Design the hub that takes the drive from a stepper's shaft into a reducer's coupling. Heights are from the hub's motor-side end.

- Shaft: 5 mm, round or with a flat. It reaches at least 8.5 mm up and may continue through the hub.
- A fixed plate lies 0.5 mm below.
- Coupling disc above: its face rests at 6.5 mm. A lug 2.97 mm wide, 11.6 mm long and 1.6 mm high reaches down from it and slides along y. A 5.6 mm hole through disc and lug lets the shaft pass.
- Around it: a 12.6 mm bore whose axis may lie 0.2 mm off the shaft's. Nothing on the hub may touch it.
- The hub is fixed to the motor on the bench and must come off again with a hand key.
- Torque 0.4 N m, reversing; up to 3,000 rpm.
- 1,500 a year.

With only 12.6 mm of bore and 0.2 mm of offset there is no room for a clamp with a screw ear. The hub is a plain 12 mm cylinder, 6.5 mm long, held by two M3 set screws. The wall is 3.5 mm, so 3 mm screws sit below the surface.

At 0.4 N m the two points share 400 / 2.5 = 160 N at the shaft's surface. They stand 90 degrees apart, so they press the shaft against the opposite side of the bore and hold on a round shaft as well as on a flat. The bore is reamed to 5 H7.

The slot is 3 mm wide and 1.8 mm deep, open at both ends, so the lug slides freely with 0.2 mm under it. The screws lie 2.3 mm up, which leaves 0.9 mm between their threads and the slot.

C45 is turned and reamed, the slot milled, the screw holes tapped in a jig and the hub blackened.

The model, in FreeCAD:

```python
"""Coupling hub."""

import math
import FreeCAD as App
import Part
from FreeCAD import Vector

LEAD = 0.3  # lead-in of seats and pilots
MOTOR_SHAFT_D = 5
COUPLING_D = 12
COUPLING_L = 6.5
SLOT_W = 3
SLOT_DEPTH = 1.8
SET_M = 3
SET_Z = 2.3
SET_ANGLES = (45, 135)


def polar(d, angle):
    """The point at that angle on a circle of diameter d."""
    return d / 2 * math.cos(math.radians(angle)), d / 2 * math.sin(math.radians(angle))


def rims(part, *corners):
    """The round edges about the axis at these (diameter, z) corners."""
    return [e for e in part.Edges if isinstance(e.Curve, Part.Circle) for d, z in corners
            if abs(e.Curve.Radius - d / 2) < 1e-4 and (e.Curve.Center - Vector(0, 0, z)).Length < 1e-4]


hub = Part.makeCylinder(COUPLING_D / 2, COUPLING_L)
hub = hub.cut(Part.makeCylinder(MOTOR_SHAFT_D / 2, COUPLING_L))  # H7, for the NEMA 17 shaft
hub = hub.makeChamfer(LEAD, rims(hub, (MOTOR_SHAFT_D, 0), (COUPLING_D, 0), (COUPLING_D, COUPLING_L)))

slot = Part.makeBox(SLOT_W, 2 * COUPLING_D, 2 * SLOT_DEPTH,
                    Vector(-SLOT_W / 2, -COUPLING_D, COUPLING_L - SLOT_DEPTH))
hub = hub.cut(slot)

for a in SET_ANGLES:
    hub = hub.cut(Part.makeCylinder(SET_M / 2, COUPLING_D, Vector(0, 0, SET_Z), Vector(*polar(2, a), 0)))

result = hub.removeSplitter()
Part.show(result)
```
